One SFP+ module gives 1.5 W to this part, which rests on the module's flat top through a window in a 0.25 mm cage roof and is cooled by air flowing along the port at 1.5 to 2 m/s. Taking the window's centre and the roof's outside as datum, the window is 28.8 x 8 with 0.8 corners and a tongue 3 wide and 1 deep in the middle of each long side; the module slides in lengthwise with its top 0.65 ±0.3 below the datum. Above the roof, neighbours repeat every 14.25 mm, the height is limited to 8 at rest, and a spring frame has its underside at 1.75 with an opening 30.7 x 12.9, centred 0.5 rearward, from whose ends leaves 1.7 wide run inward at 0 and ±3.65 across and press with about 5.5 N per mm of lift in all, so just under 2 N at 0.35; 600,000 are needed a year.

Base, pad and cooling pins in one shot suit 600,000 a year, so the sink is die cast in aluminium A380 and coated black. The pad is then milled flat and bare for contact with the module.

The pad is 28.5 x 7.7, with 0.15 of play in the window and notches for its tongues. It reaches 1.0 below the roof's outside, so a module lifts it by 0.35 ±0.3. Bevels 2.5 long at both ends let the module slide under and out again.

The base is 36 x 13 x 1. Under the frame at 1.75 that leaves 0.75 of lift, where the pad is flush with the roof's inside.

Ten rows of four pins pass through the frame's opening. They are 5.1 long, 1 x 1.2 at the tip, with 2° of draft. Columns 3.65 apart leave channels of about 2.1 for the leaves.

The part in FreeCAD (millimetres):

```python
"""Heat sink. The base seats on z = 0 and the fins hang below; the bevelled pad rises into the port, and is cast with stock to skim."""

import math

import FreeCAD as App
import Part
from FreeCAD import Vector

PORT_H = 8.95
T = 0.25
PLAY = 0.05
THROUGH = 20  # depth of cuts that go right through
DECK = 6.1  # from the tips of the fins to the cover
WINDOW_L = 28.8
WINDOW_W = 8
WINDOW_R = 0.8
GUIDE_L, GUIDE_D = 3, 1  # tongues in each window, which keep the sink from being dragged along
SINK_L, SINK_W, SINK_R, BASE_T = 36, 13, 0.5, 1  # one sink a port
MODULE_H, RIDE = 8.55, 0.35  # a module lifts the sink by RIDE, give or take 0.3
LIFT = PORT_H - MODULE_H + RIDE  # the clip stops it where the pad is flush with the roof
PAD_PLAY, BEVEL_L = 0.15, 2.5  # the pad is skimmed flat and bare
PAD_L, PAD_H = WINDOW_L - 2 * PAD_PLAY, T + LIFT
FIN_ROWS, ROW_PITCH, FIN_W = 10, 3.1, 1.2
FIN_L, DRAFT, ROOT_R = 1, 2, 0.5  # thick and tapered enough to fill and leave the die
FIN_COLUMNS, COLUMN_PITCH = 4, 3.65

X, Z = Vector(1, 0, 0), Vector(0, 0, 1)

stock = 0

inner, pad_h = (FIN_ROWS - 1) * ROW_PITCH / 2, PAD_H + stock


def frustum(length, width, top_l, top_w, height):
    """Block centred on the z axis, from length x width at z = 0 to top_l x top_w."""
    wedge = Part.makeWedge(
        -length / 2, 0, -width / 2, -top_w / 2, -top_l / 2,
        length / 2, height, width / 2, top_w / 2, top_l / 2,
    )
    return wedge.rotated(Vector(), X, 90)


def rounded(length, width, radius, height, draft):
    """Block with rounded corners, which narrows upwards by the draft."""
    inset = height * math.tan(math.radians(draft))
    core_l, core_w = length - 2 * radius, width - 2 * radius
    along = frustum(length, core_w, length - 2 * inset, core_w, height)
    across = frustum(core_l, width, core_l, width - 2 * inset, height)
    corners = []
    for i, (sx, sy) in enumerate([(1, 1), (-1, 1), (-1, -1), (1, -1)]):
        centre = Vector(sx * core_l / 2, sy * core_w / 2, 0)
        corner = Part.makeCone(radius, radius - inset, height, centre, Z, 90)
        corners.append(corner.rotated(centre, Z, 90 * i))
    return along.multiFuse([across] + corners).removeSplitter()


# the fins are drawn at their roots and narrow towards the tips
fin_h = DECK - BASE_T
spread = 2 * fin_h * math.tan(math.radians(DRAFT))
fin = frustum(FIN_L + spread, FIN_W + spread, FIN_L, FIN_W, fin_h).rotated(Vector(), X, 180)
fins = [
    fin.translated(
        Vector(
            row * ROW_PITCH - inner,
            (column - (FIN_COLUMNS - 1) / 2) * COLUMN_PITCH,
            -BASE_T,
        )
    )
    for row in range(FIN_ROWS)
    for column in range(FIN_COLUMNS)
]

base = rounded(SINK_L, SINK_W, SINK_R, BASE_T, DRAFT).translated(Vector(0, 0, -BASE_T))
sink = base.multiFuse(fins).removeSplitter()
roots = [
    edge
    for edge in sink.Edges
    if abs(edge.tangentAt(edge.FirstParameter).y) > 0.9999
    and abs(edge.CenterOfMass.x) < inner
    and abs(edge.CenterOfMass.z + BASE_T) < PLAY
]
sink = sink.makeFillet(ROOT_R, roots)

# the pad that rides in a window of the cover, notched for the tongues
pad = rounded(PAD_L, WINDOW_W - 2 * PAD_PLAY, WINDOW_R, pad_h, DRAFT)
notch = rounded(GUIDE_L + 2 * PAD_PLAY, 2 * (GUIDE_D + PAD_PLAY), SINK_R, pad_h, -DRAFT)
for y in (-WINDOW_W / 2, WINDOW_W / 2):
    pad = pad.cut(notch.translated(Vector(0, y, 0)))

profile = Part.makePolygon(
    [
        Vector(PAD_L / 2, -THROUGH, T),
        Vector(PAD_L / 2, -THROUGH, pad_h),
        Vector(PAD_L / 2 - BEVEL_L * (pad_h - T) / LIFT, -THROUGH, pad_h),
        Vector(PAD_L / 2, -THROUGH, T),
    ]
)
bevel = Part.Face(profile).extrude(Vector(0, 2 * THROUGH, 0))

result = sink.fuse(pad).cut(bevel).cut(bevel.mirror(Vector(), X))
Part.show(result)
```
